In our robot's dust bin a removable tray has to part the dust below from the clean air above. Datum: the bin's middle, on top of its seal; y points to the rear.

The bin is 141 x 105 mm inside. Soft foam lies on a ledge all round, and round a clean-air channel at x -2 to 34, y 39.5 to 49, which leads down to the fan and must stay open. The bin's cover shuts at z 10.3. Two ribs under it, at x -53.2 and 53.2, reach down to z 2.1, onto the ends of the filter.

The tray carries a pleated filter, 108 x 30 x 9 with a soft edge, centred at y 18, over a 0.5 mm mesh. With the filter clogged, 2.7 kPa pushes the tray upward: about 37 N.

The front floor of the bin is at z -17, back to y 7.6; behind that it is 47 deep. Owners take the tray out to clean it and will put it back the wrong way round. The cover must then refuse to shut. 50,000 a year.

37 N from below would bow a flat plate off its seal, so the tray needs a stiff edge and support from the cover. It is moulded in polypropylene, which stands washing and knocks.

The floor is 1.5 mm thick, with a rim 5.9 mm high. Eleven posts reach up to the cover, which bears on them: 3.4 N each if they took it all.

Underneath runs a bead, 0.8 wide and 0.5 high, round the dust room and round the channel. It sinks 0.4 mm into the foam. So narrow a bead seals with little force, and the cover stays easy to shut.

The filter sits in a basket 9 mm deep, 0.2 mm tighter than its soft edge. On its mesh it stands 0.5 mm above the tray's floor, where the cover's ribs hold it down against 8.7 N of air. Six windows of 15 x 26 mm let the air in.

A blade hangs 22.5 mm down at the rear. Turned round, it lands on the bin's front floor, 17 mm down, and holds the tray more than 5 mm too high for the cover to close.

CAD program (FreeCAD, mm):

```python
"""Filter tray. The bin's middle, on top of its seal, is at (0, 10, 62.5) here; z is up and y points to the rear."""

import math

import FreeCAD as App
import Part
from FreeCAD import Vector

DRAFT, RIB_DRAFT = 1.0, 0.6
COVER = (-74, 74, -46, 66)
COVER_R = 12
COVER_UNDER = 72.8
BIN_STEP = 44
FILTER, BASKET_Z, TRAY_Z = (-54, 54, 13, 43), 53.6, 62.6
BEAD_H, TRAY_RIM, TRAY_KEY = 0.5, 68.5, (-40, -22, 52)
TRAY_POSTS = [*((x, -39.5) for x in (-60, -20, 20, 60)), *((x, y) for x in (-67.5, 67.5) for y in (0, 42)), *((x, 59.5) for x in (-60, -8, 40))]
FAN_X = 16


def rect(x0, x1, y0, y1, r=0.0, grow=0.0):
    """The sides and corner radius of a rectangle, grown all round."""
    return x0 - grow, x1 + grow, y0 - grow, y1 + grow, r + grow if r else 0.0


def outline(sides, z, inset=0.0):
    """The rectangle's wire at height z, drawn in by inset."""
    x0, x1, y0, y1, r = sides
    x0, x1, y0, y1 = x0 + inset, x1 - inset, y0 + inset, y1 - inset
    if not r:
        corners = [Vector(x1, y1, z), Vector(x0, y1, z), Vector(x0, y0, z), Vector(x1, y0, z)]
        return Part.makePolygon(corners + corners[:1])
    r -= inset
    centres = [(x1 - r, y1 - r), (x0 + r, y1 - r), (x0 + r, y0 + r), (x1 - r, y0 + r)]
    arcs = [Part.makeCircle(r, Vector(x, y, z), Vector(0, 0, 1), 90 * k, 90 * k + 90) for k, (x, y) in enumerate(centres)]
    edges = []
    for arc, following in zip(arcs, arcs[1:] + arcs[:1]):
        edges += [arc, Part.makeLine(arc.Vertexes[-1].Point, following.Vertexes[0].Point)]
    return Part.Wire(edges)


def prism(sides, z0, z1, taper=DRAFT):
    """The rectangle drawn from z0 to z1, narrowing toward z1."""
    if not taper:
        return Part.Face(outline(sides, z0)).extrude(Vector(0, 0, z1 - z0))
    inset = abs(z1 - z0) * math.tan(math.radians(taper))
    return Part.makeLoft([outline(sides, z0), outline(sides, z1, inset)], True, True)


def pin(at, d, z0, z1, taper):
    """A round pin from z0 up to z1, d across at z1, where it is thinnest."""
    root = d / 2 + (z1 - z0) * math.tan(math.radians(taper))
    return Part.makeCone(root, d / 2, z1 - z0, Vector(*at, z0))


def bosses(points, d, z0, z1):
    return [pin(at, d, z0, z1, RIB_DRAFT) for at in points]


def bin_outline(inset):
    """The bin's rim, which lies 1.7 inside its cover, drawn in by inset."""
    return rect(*COVER, COVER_R, -1.7 - inset)


CHANNEL = (FAN_X - 18, FAN_X + 18, 49.5)  # the clean-air channel: left, right, front


def channel_mouth():
    return rect(CHANNEL[0] + 0.8, CHANNEL[1] - 0.8, CHANNEL[2] + 0.8, 58.8, 2)


def dust_opening(inset, round_channel, z0, z1):
    channel = prism(rect(*CHANNEL, 70, 2, round_channel), z0, z1, 0)
    return prism(bin_outline(inset), z0, z1, 0).cut(channel)


def make_filter_tray():
    """Parts the dust room from the clean air. The cover bears on the posts of its stiff rim, and presses a narrow bead 0.4 into the seal."""
    y0, y1 = FILTER[2:]
    tray = prism(bin_outline(2.1), TRAY_Z, TRAY_RIM)
    tray = tray.cut(prism(bin_outline(3.5), TRAY_RIM, TRAY_Z + 1.5))
    tray = tray.fuse(prism(bin_outline(3.3), TRAY_Z, TRAY_Z - BEAD_H, 0))
    tray = tray.cut(dust_opening(4.1, 1.3, TRAY_Z - BEAD_H, TRAY_Z))
    tray = tray.cut(prism(rect(*CHANNEL, 59.7, 2, 0.5), TRAY_Z - BEAD_H, TRAY_Z, 0))
    tray = tray.fuse(prism(rect(*FILTER, 1, 1.5), TRAY_Z, BASKET_Z)).removeSplitter()
    tray = tray.fuse(bosses(TRAY_POSTS, 2.8, TRAY_Z + 1, COVER_UNDER))
    # Put in the wrong way round, this blade stands on the bin's raised floor, and the cover stays open.
    tray = tray.fuse(prism(rect(*TRAY_KEY[:2], TRAY_KEY[2] - 0.85, TRAY_KEY[2] + 0.85), TRAY_Z, BIN_STEP - 4, RIB_DRAFT)).removeSplitter()
    tray = tray.cut(prism(rect(*FILTER, 1, -0.1), TRAY_Z + 1.5, BASKET_Z + 1.5))
    tray = tray.cut([prism(rect(x - 7.5, x + 7.5, y0 + 2, y1 - 2, 1), BASKET_Z, BASKET_Z + 1.5, 0) for x in ((k - 2.5) * 17.6 for k in range(6))])
    tray = tray.cut(prism(channel_mouth(), TRAY_Z, TRAY_Z + 1.5, 0))
    return tray.removeSplitter()


result = make_filter_tray()
Part.show(result)
```
